The mist unit on top of a disinfection robot needs a cover that technicians can lift off. It also lets in the unit's air.

Heights are from the top edge of the fixed shell below, which is 262 mm square with corners of R45; the cover continues it flush. Sideways positions are from the middle, as seen from the face in question.

- An inner band, 255.6 mm square outside, rises 15 mm from the lower shell. It has M4 inserts at 50 mm left, 8 mm up, front and rear.
- A top rim closes the cover 171 mm up. Its spigot is 255.8 mm square and 4 mm deep.
- Rear: an air filter of 94 x 60 mm lies against the inside, in a holder that is cemented on, 23 mm right, 50 mm up. It passes 4 l/s.
- Front: a 22 mm push button, 45 mm right, 110 mm up, pressed with 20 N.
- White, wiped with disinfectant.
- 400 a year.

The cover is a square tube with openings in two faces. At 400 a year I bend it from sheet, with no mould: 3 mm ABS, white outside and black inside, is laser cut flat, bent hot round four corners and welded at the front. ABS also takes the cement for the rim and the filter's holder.

With 3 mm of wall the inside is 256 mm square, which slips over the band with 0.2 mm a side and over the spigot with 0.1. The cover is 170 mm high and leaves a 1 mm line above the lower shell. Two 4.5 mm holes take the screws.

The air enters by 37 slots of 18.5 x 3 mm, all in front of the filter. Together they open about 1980 mm², so 4 l/s pass at 2 m/s. The slots are cut along with the outline.

The button sits in a 22.3 mm hole. Pressed with 20 N, the face gives by roughly 1 mm.

The model, in FreeCAD:

```python
"""Upper shell."""

import FreeCAD as App
import Part
from FreeCAD import Vector

CLEAR = {3: 3.4, 4: 4.5, 6: 6.6, 8: 9.0}
BUTTON_HOLE = 22.3
TOWER_W, TOWER_R, SHELL_T = 262, 45, 3
TOWER_SEAM, SEAM_GAP, TOWER_TOP = 700, 1, 879
SHELL_JOINT = 0.4  # welded butt joint at the front
RIM_H = 8
LAP_SCREW = (-50, 708)
GRILLE_X, GRILLE_Z, GRILLE_PITCH, GRILLE_COUNT, GRILLE_SLOT = 23, 747, (21.5, 6), (4, 9), (18.5, 3)
RELEASE_AT = (45, 810)  # at the front, under the hand that wheels the robot: the button that lifts the brakes while it is held

# The openings' tools stand at the rear and reach past both sides of the sheet
TOOL_Y = -TOWER_W / 2 - 1
TOOL_L = SHELL_T + 2


def tower_block(inset, z0, z1):
    w = TOWER_W - 2 * inset
    block = Part.makeBox(w, w, z1 - z0, Vector(-w / 2, -w / 2, z0))
    return block.makeFillet(TOWER_R - inset, [e for e in block.Edges if e.BoundBox.ZLength > 1])


def wrap(t, z0, z1, rear, front):
    """A sheet bent round the tower's outline and closed at the front; z is the height above the floor."""
    sheet = tower_block(0, z0, z1).cut(tower_block(t, z0 - 1, z1 + 1))
    joint = Part.makeBox(SHELL_JOINT, TOWER_R, z1 - z0 + 2,
                         Vector(-SHELL_JOINT / 2, TOWER_W / 2 - TOWER_R / 2, z0 - 1))
    front = [tool.rotated(Vector(0, 0, 0), Vector(0, 0, 1), 180) for tool in front]
    return sheet.cut([joint] + rear + front)


def one_hole(at, d):
    return Part.makeCylinder(d / 2, TOOL_L, Vector(at[0], TOOL_Y, at[1]), Vector(0, 1, 0))


def slot(x, z, length, width):
    r = width / 2
    a = length / 2 - r
    p1, p2 = Vector(x - a, TOOL_Y, z - r), Vector(x + a, TOOL_Y, z - r)
    p3, p4 = Vector(x + a, TOOL_Y, z + r), Vector(x - a, TOOL_Y, z + r)
    outline = Part.Wire([
        Part.LineSegment(p1, p2).toShape(),
        Part.Arc(p2, Vector(x + a + r, TOOL_Y, z), p3).toShape(),
        Part.LineSegment(p3, p4).toShape(),
        Part.Arc(p4, Vector(x - a - r, TOOL_Y, z), p1).toShape(),
    ])
    return Part.Face(outline).extrude(Vector(0, TOOL_L, 0))


def grille():
    openings = []
    for i in range(GRILLE_COUNT[0]):
        for j in range(GRILLE_COUNT[1]):
            x = GRILLE_X + (i - (GRILLE_COUNT[0] - 1) / 2) * GRILLE_PITCH[0]
            z = GRILLE_Z + (j - (GRILLE_COUNT[1] - 1) / 2) * GRILLE_PITCH[1]
            openings.append(slot(x, z, *GRILLE_SLOT))
    openings.append(slot(GRILLE_X, GRILLE_Z + GRILLE_PITCH[1] * (GRILLE_COUNT[1] + 1) / 2, *GRILLE_SLOT))
    openings.append(one_hole(LAP_SCREW, CLEAR[4]))
    return openings


result = wrap(SHELL_T, TOWER_SEAM + SEAM_GAP, TOWER_TOP - RIM_H, grille(),
              [one_hole(LAP_SCREW, CLEAR[4]), one_hole(RELEASE_AT, BUTTON_HOLE)])
Part.show(result)
```
